This link carries a small robot's shoulder. The origin is on the level shoulder axis x; z is up.

- Below: a turning disc at z = −104, with a 152 spigot 3 high, eight M5 threads on a 168 circle and a 5 mm pin at x = −84. The disc's own motor, 60 mm square, stands up through its middle to z = −39.
- At x = −49, facing −x: a gear unit, 107 across, with a 67 pilot 10 deep and eight M5 screws on a 96 circle. Its 60 mm square motor, 96 long, with a 50 pilot and four M5 screws on a 70 circle, drives it from the +x side.
- At x = 59 to 67: a bearing with a 100 bore. A cable bundle rises from (0, −60), 15 mm thick, and leaves through it, 14 mm thick.
- Two 30 mm buffers with M8 studs, seated at y = ±81, z = −85 and tilted 21° outward. They stop the arm's motor box, which spans the cheeks between 83 and 151 from the axis, at 111° to either side of upright.
- At y = 0, z = −63: a 4 mm pin, put in through the cheek at +x, holds the arm upright for calibration.

Arm cheeks swing outside x = ±59, so above z = −80 stay inside that, bearing seat excepted. Beyond y = ±40 they dip lower at the stops, to z = −89 at y = ±70, so stay below them there. Shoulder torque peaks at 113 N m. The gear's grease must stay in. 200 a year.

The link is a hollow crossing of two axes, with two motors and cables inside. At 200 a year that is a sand casting in A356, with one core and 6 mm walls. Load does not set the wall: the column, about 84 × 129 outside, sees roughly 1 MPa from 113 N m.

A round flange of 186 takes the disc's screws. The spigot centres it, and a radial slot for the pin sets only the angle, so the two do not fight. Above, a column flared at its foot carries a 130 drum, 112 wide between the cheeks.

Between gear and motor I leave a wall, 19 thick round the gear's pilot, 8 behind that pilot and 14 behind the four lower gear screws. It holds the threads for both, but does not shut the grease in alone: the motor's 50 bore and four threads run right through it, and the drill's point breaks out behind those four gear threads. So the motor must have a shaft seal, its face and the gear's get flange sealant, and all twelve screws go in with medium thread locker, which seals their threads too. The motor's four reach no more than 8 into the wall, or they would foul the gear's pilot. The motor enters from the other side through a mouth of 92, inside the bearing seat. Two flats narrow it to 76 and leave metal for two M3 threads, 88 apart, for a bar that keeps the bearing on. The buffers stand on cast wedges, square to their blow.

The model, in CadQuery:

```python
"""Turret."""

import math
import cadquery as cq

SHOULDER_Z = 290
RANGES = {1: (-165, 165), 2: (-110, 110), 3: (-110, 70), 4: (-160, 160), 5: (-120, 120), 6: (-400, 400)}  # from the calibration pose
DRAFT = 1.5
LEAD_IN = 0.5
PRESS = 0.01
DOWEL_SLOT_PLAY = 2  # the dowel's slot is H7 across, and so much longer along the radius
PITCH = {2.5: 0.45, 3: 0.5, 4: 0.7, 5: 0.8, 6: 1, 8: 1.25, 10: 1.5, 12: 1, 16: 1.5, 20: 1.5}  # fine from M12
CLEAR = {2.5: 2.9, 3: 3.4, 4: 4.5, 5: 5.5, 6: 6.6, 8: 9, 10: 12}
MIDDLE = [(0, 0)]


def polar(r, angle):
    return r * math.cos(math.radians(angle)), r * math.sin(math.radians(angle))


def circle(d, count, start=0):
    return [polar(d / 2, start + 360 * k / count) for k in range(count)]


MOTOR_200 = {"pilot": 50, "holes": circle(70, 4, 45)}
REDUCER_25 = {"d": 107, "holes": circle(96, 8, 22.5), "pilot": 67, "back": 10}
BEARING_2 = (100, 116, 8)
BUFFER_D, BUFFER_H, STOP_PAST = 30, 20, 1  # every arm axis with a stop meets it this many degrees past its range
SWING_TOP = 186
SWING_PILOT = 152
DRIVE_WALL = 19
TURRET_D, TURRET_Z, TURRET_RIM, TURRET_SCREWS = 186, SWING_TOP - SHOULDER_Z, 10, circle(168, 8, 22.5)
TURRET_FLARE, SCALLOP_D, SCALLOP_Z = 12, 18, TURRET_Z + 8
TURRET_DOWEL, TURRET_SLOT_FLOOR = [(-84, 0)], TURRET_Z + 6  # the pilot centres the turret, the dowel in a radial slot sets its angle
DRUM_D, DRUM_X, TURRET_WALL = 130, 56, 6
COLUMN = [(-97, 138, 148, 58), (-87, 106, 137, 36), (-74, 88, 130, 20), (-60, 84, 129, 16)]  # z, width, depth, corner
REDUCER_2_X, DRUM_BORE = -49, 110
MOUTH_D = 92
MOUTH_W = 76
TIE_BAR_HOLES = [(-44, 0), (44, 0)]
STOP_2_R, STOP_2_SIDE, STOP_2_STUD, STOP_2_SEAT_W = 106, 30.3, 8, 36  # where the side of the motor box meets a buffer
ZERO_2 = [(0, -63)]
CHEEK_IN = 59
CHEEK_OUT = 82


def across(axis, w):
    return cq.Workplane({"X": "YZ", "Z": "XY"}[axis]).workplane(offset=w)


def rod(axis, d, a, b, at=MIDDLE):
    return across(axis, a).pushPoints(at).circle(d / 2).extrude(b - a)


def cone(axis, da, db, a, b, at=(0, 0)):
    u, v = at
    way = math.copysign(1, b - a)
    place, direction = {"X": ((a, u, v), (way, 0, 0)), "Z": ((u, v, a), (0, 0, way))}[axis]
    return cq.Solid.makeCone(da / 2, db / 2, abs(b - a), cq.Vector(*place), cq.Vector(*direction))


def boss(axis, d, a, b, at=(0, 0), draft=DRAFT):
    """A round boss, d across at its root a, with draft toward b."""
    return cone(axis, d, d - 2 * abs(b - a) * math.tan(math.radians(draft)), a, b, at)


def seat(axis, d, face, floor):
    """A fitted bore with its lead-in."""
    lead_in = cone(axis, d + 2 * LEAD_IN, d, face, face + math.copysign(LEAD_IN, floor - face))
    return rod(axis, d, face, floor).union(lead_in)


def tapped(axis, m, face, end, at=MIDDLE):
    """A blind thread, drilled two pitches deeper."""
    drill = rod(axis, m - PITCH[m], face, end + math.copysign(2 * PITCH[m], end - face), at)
    return rod(axis, m, face, end, at).union(drill)


def reamed(axis, d, face, end, at):
    """A blind H7 hole, drilled a millimetre deeper."""
    drill = rod(axis, d - 0.2, face, end + math.copysign(1, end - face), at)
    return rod(axis, d, face, end, at).union(drill)


def oblong(w, h, r):
    return cq.Sketch().rect(w, h).vertices().fillet(r).reset()


def outline(points):
    """A polygon; a third number rounds that corner."""
    corners = [p[:2] for p in points]
    sketch = cq.Sketch().polygon([*corners, corners[0]])
    for u, v, r in (p for p in points if len(p) == 3):
        sketch = sketch.vertices(cq.selectors.NearestToPointSelector((u, v, 0))).fillet(r).reset()
    return sketch


def ridged(w, h, r):
    """A rounded oblong whose top and bottom fall away from a parting line in their middle."""
    low = h / 2 - w / 2 * math.tan(math.radians(DRAFT))
    return outline([(0, -h / 2), (w / 2, -low, r), (w / 2, low, r),
                    (0, h / 2), (-w / 2, low, r), (-w / 2, -low, r)])


def turned(points):
    """A half section of (radius, z) revolved about Z."""
    return cq.Workplane("XZ").placeSketch(outline(points)).revolve(360, (0, 0, 0), (0, 1, 0))


def lofted(sections, ruled=False):
    """A solid through sketches, each at its own z."""
    wires = [sketch.faces().val().outerWire().moved(cq.Location((0, 0, z))) for z, sketch in sections]
    return cq.Solid.makeLoft(wires, ruled)


def buffer_seat(side):
    """Where a buffer of axis 2 stands on the turret, in front (1) or behind (-1), square to the motor box as that arrives."""
    met = cq.Plane(origin=(0, side * (STOP_2_SIDE + BUFFER_H), STOP_2_R), xDir=(1, 0, 0), normal=(0, -side, 0))
    return cq.Location((0, 0, 0), (1, 0, 0), -side * (RANGES[2][1] + STOP_PAST)) * cq.Location(met)


def buffer_wedge(side):
    """The block under that buffer."""
    ends = [(buffer_seat(side) * cq.Location((0, v, 0))).toTuple()[0] for v in (-BUFFER_D, BUFFER_D)]
    (inner, high), (outer, low) = sorted((abs(y), z) for _, y, z in ends)
    top = [(side * y, high + (low - high) * (y - inner) / (outer - inner)) for y in (DRUM_D / 2 - 4, TURRET_D / 2 - 2)]
    side_view = [*top, *((y, TURRET_Z + 2) for y, _ in top[::-1])]
    return across("X", -STOP_2_SEAT_W / 2).polyline(side_view).close().extrude(STOP_2_SEAT_W)


def turret_skin():
    """A round flange, a column that flares into it, and the drum of axis 2; parted at x = 0."""
    rim, foot = TURRET_D / 2, TURRET_Z + TURRET_RIM
    skin = (
        turned([(0, TURRET_Z), (rim, TURRET_Z), (rim, foot, 4), (DRUM_D / 2 - 10, foot + TURRET_FLARE), (0, foot + TURRET_FLARE)])
        .union(lofted([(z, ridged(*size)) for z, *size in COLUMN]))
        .union(across("Z", COLUMN[-1][0]).placeSketch(ridged(*COLUMN[-1][1:])).extrude(-COLUMN[-1][0]))
    )
    for side in (-1, 1):
        skin = skin.union(boss("X", DRUM_D, 0, side * DRUM_X, draft=1.2)).union(buffer_wedge(side))
    return skin.union(boss("X", 16, 0, DRUM_X, ZERO_2[0]))


def turret_mouth(inset=0):
    """Motor 2 and the harness pass through it; the two flats leave metal for the tie bar's screws."""
    return (
        cq.Sketch()
        .circle(MOUTH_D / 2 - inset)
        .rect(MOUTH_W - 2 * inset, MOUTH_D + 1, mode="i")
        .vertices()
        .fillet(12 - inset)
        .reset()
    )


def turret_room():
    column = [(z, oblong(width - 2 * TURRET_WALL - 2, depth - 2 * TURRET_WALL - 1, corner - TURRET_WALL))
              for z, width, depth, corner in (*COLUMN, (0, *COLUMN[-1][1:]))]
    return (
        rod("X", DRUM_BORE, REDUCER_2_X + DRIVE_WALL - 3, DRUM_X - TURRET_WALL)
        .edges("%CIRCLE")
        .fillet(4)
        .union(lofted(column, ruled=True))
        .union(turned([(0, TURRET_Z - 8), (SWING_PILOT / 2 - 3, TURRET_Z - 8), (SWING_PILOT / 2 - 3, TURRET_Z + 6, 3), (50, TURRET_Z + 12), (0, TURRET_Z + 12)]))
        .union(across("X", 0).placeSketch(turret_mouth()).extrude(CHEEK_OUT))
        # the motor's pad, solid with the wall: the motor's face is sealed to it, to keep the reducer's grease in
        .cut(across("X", REDUCER_2_X).placeSketch(turret_mouth(1)).extrude(DRIVE_WALL))
    )


end = CHEEK_IN + BEARING_2[2]
spigot = rod("X", BEARING_2[0] + PRESS, CHEEK_IN, end).faces(">X").chamfer(LEAD_IN)
dowel_slot = across("Z", TURRET_Z).pushPoints(TURRET_DOWEL).slot2D(DOWEL_SLOT_PLAY + 5, 5).extrude(TURRET_SLOT_FLOOR - TURRET_Z)

turret = (
    turret_skin()
    .union(rod("X", BEARING_2[0] + 5, DRUM_X, CHEEK_IN))
    .union(spigot)
    .cut(turret_room())
    .cut(seat("Z", SWING_PILOT, TURRET_Z, TURRET_Z + 4))
    .cut(rod("Z", SCALLOP_D, SCALLOP_Z, TURRET_Z + TURRET_RIM + TURRET_FLARE, TURRET_SCREWS))  # the flange stands between them as ribs
    .cut(rod("Z", CLEAR[5], TURRET_Z, SCALLOP_Z, TURRET_SCREWS))
    .cut(dowel_slot)
    .cut(rod("X", REDUCER_25["d"] + 1, -DRUM_X, REDUCER_2_X))
    .cut(seat("X", REDUCER_25["pilot"], REDUCER_2_X, REDUCER_2_X + REDUCER_25["back"] + 1))
    .cut(rod("X", MOTOR_200["pilot"], REDUCER_2_X, 0))
    .cut(rod("X", 5, REDUCER_2_X, REDUCER_2_X + DRIVE_WALL, MOTOR_200["holes"]))
    .cut(tapped("X", 5, REDUCER_2_X, REDUCER_2_X + 12, REDUCER_25["holes"]))
    .cut(tapped("X", 3, end, end - 8, TIE_BAR_HOLES))
    .cut(reamed("X", 4, DRUM_X, DRUM_X - 6, ZERO_2))
)
for side in (1, -1):
    plane = cq.Plane(buffer_seat(side))
    turret = (
        turret
        .cut(cq.Workplane(plane).circle(4).extrude(-STOP_2_STUD))
        .cut(cq.Workplane(plane).circle((8 - PITCH[8]) / 2).extrude(-(STOP_2_STUD + 2 * PITCH[8])))
    )

result = turret
```
